Three jaws hang from a carrier that turns a valve's handwheel. Design the carrier's lower half, which bears the jaws. Sizes in mm from the turning axis; heights from the underside of the lower ball bearing.

- Bearing: 21 outside, 5 high. A fixed retaining clip, 18.1 across, lies 1 mm deep under it.
- A gear sits on top, with its joint face at +3.5. A 36 mm round cover closes the bottom at −1. Three M2.5 screws at radius 14, in line with the jaws, hold all three together.
- Jaws: three at 120°, 7.6 thick, each swinging on a 2.5 mm pin at radius 56.5 and height +2. Their eyes reach 5 inward from the pin.
- A fixed screw head comes down to +4.3 at radius 32.
- As the valve seats, each jaw pulls its pin up with 20 N and twists it by 0.92 N m about the radial line.
- One is needed a year.

The jaws' twist decides the shape. On a fork with ears 11.1 mm apart, 0.92 N m becomes 83 N up on one ear and down on the other; the grip adds 10 N. That bends an ear at its root, 5.8 mm from the pin.

Each ear is 2.9 mm thick. At the arm's 4.5 mm thickness it would see 55 MPa, more than the 50 or so that PETG bears; raised to 6.4 mm right back to the root, it sees 27 MPa. The ears rise only from radius 44.5 outward, so the arms pass under the screw head.

It is printed solid in PETG, lying flat, so that this bending runs along the layers. The arms are 14 mm wide and flow in arcs into a waist of 18 mm radius.

The bearing presses into a seat 3.5 mm deep. A 1 mm lip below, with a 19 mm bore, supports its outer ring and clears the clip. The slots are 8.2 mm wide, and the pins run in reamed 2.6 mm holes.

The model, in build123d:

```python
"""Spider. The solid's height 0 is its underside, 1 mm below the lower bearing's; the levels among the constants, such as SPIDER_Z, count from the plane of the aircraft's arms."""

import math
from functools import cache
from build123d import *

M25_CLEAR = 2.7
LEAD_IN, PRESS = 0.4, 0.02  # a chamfer at the mouth of a seat; the interference in plastic, where pins are grooved too and bearings shut in
GEAR_Z = -126.5
GEAR_W = 7
GEAR_LIP = 1
BEARING_OD = 21
BEARING_W = 5
BEARING_GAP = 2
BEARING_SEAT = BEARING_OD - PRESS
BEARING_LIP = 19
UPPER_BEARING = GEAR_Z + GEAR_W - GEAR_LIP - BEARING_W
LOWER_BEARING = UPPER_BEARING - BEARING_GAP - BEARING_W
SPIDER_Z, SPIDER_T, SPIDER_WAIST, SPIDER_FINGER, SPIDER_NOTCH, SPIDER_EAR = -133.5, 4.5, 18, 12, 5.8, 3.4
SPIDER_SEAT = SPIDER_Z + SPIDER_T - LOWER_BEARING
CARRIER_BOLT_R = 14
JAW_COUNT = 3
JAW_ANGLES = range(0, 360, 360 // JAW_COUNT)
JAW_PIVOT = (56.5, -130.5)
JAW_SLOT = 8.2
LINK_W = 14
PIN_RUN = 2.6


def polar(radius, angle, about=(0, 0)):
    return (about[0] + radius * math.cos(math.radians(angle)), about[1] + radius * math.sin(math.radians(angle)))


def outline(points, radius=0):
    """A polygon with rounded corners; a third number in a point is that corner's own radius."""
    with BuildSketch(mode=Mode.PRIVATE) as shape:
        with BuildLine():
            Polyline([p[:2] for p in points], close=True)
        make_face()
        for p in points:
            if r := (p[2] if len(p) > 2 else radius):
                fillet(shape.vertices().sort_by_distance((*p[:2], 0))[0], r)
    face = shape.sketch.face()
    return face if face.normal_at().Z > 0 else -face


def rims(piece, diameter, height):
    return piece.edges().filter_by(GeomType.CIRCLE).filter_by(lambda e: abs(e.radius - diameter / 2) < 1e-3 and abs(e.arc_center.Z - height) < 1e-3)


CARRIER_BOLTS = [polar(CARRIER_BOLT_R, a) for a in JAW_ANGLES]


@cache
def make_spider():
    reach, pin, step = JAW_PIVOT[0], JAW_PIVOT[1] - SPIDER_Z, 360 / JAW_COUNT
    corner = lambda angle, side: polar(side * LINK_W / 2, angle + 90, polar(reach, angle))
    with BuildPart() as spider:
        with BuildSketch():
            with BuildLine():
                for k in range(JAW_COUNT):
                    neck, far = (polar(s * LINK_W / 2, a + 90, polar(reach - SPIDER_FINGER, a)) for a, s in ((k * step, 1), ((k + 1) * step, -1)))
                    Polyline(polar(-SPIDER_FINGER, k * step, corner(k * step, -1)), corner(k * step, -1), corner(k * step, 1), neck)
                    ThreePointArc(neck, polar(SPIDER_WAIST, (k + 0.5) * step), far)
            make_face()
        extrude(amount=SPIDER_T, dir=(0, 0, 1))
        for angle in JAW_ANGLES:  # the ears that carry the jaw's torque keep their full height to the root
            with BuildSketch(Plane.XZ.rotated((0, 0, angle))):
                add(outline([(reach, 0), (reach, pin + SPIDER_EAR), (reach - SPIDER_NOTCH, pin + SPIDER_EAR), (reach - SPIDER_FINGER, SPIDER_T), (reach - SPIDER_FINGER, 0)]))
                with Locations((reach, pin)):
                    Circle(SPIDER_EAR)
            extrude(amount=LINK_W / 2, both=True)
        with PolarLocations(reach, JAW_COUNT):
            with Locations((0, 0, pin)):
                Box(2 * SPIDER_NOTCH, JAW_SLOT, 2 * SPIDER_NOTCH, mode=Mode.SUBTRACT)
                Cylinder(PIN_RUN / 2, LINK_W, rotation=(90, 0, 0), mode=Mode.SUBTRACT)
        split(bisect_by=Plane.XY)
        with Locations((0, 0, SPIDER_T)):
            CounterBoreHole(BEARING_LIP / 2, BEARING_SEAT / 2, SPIDER_SEAT)
        with Locations(*CARRIER_BOLTS):
            Hole(M25_CLEAR / 2)
        chamfer(rims(spider, BEARING_SEAT, SPIDER_T), LEAD_IN)
    return spider.part


result = make_spider()
```
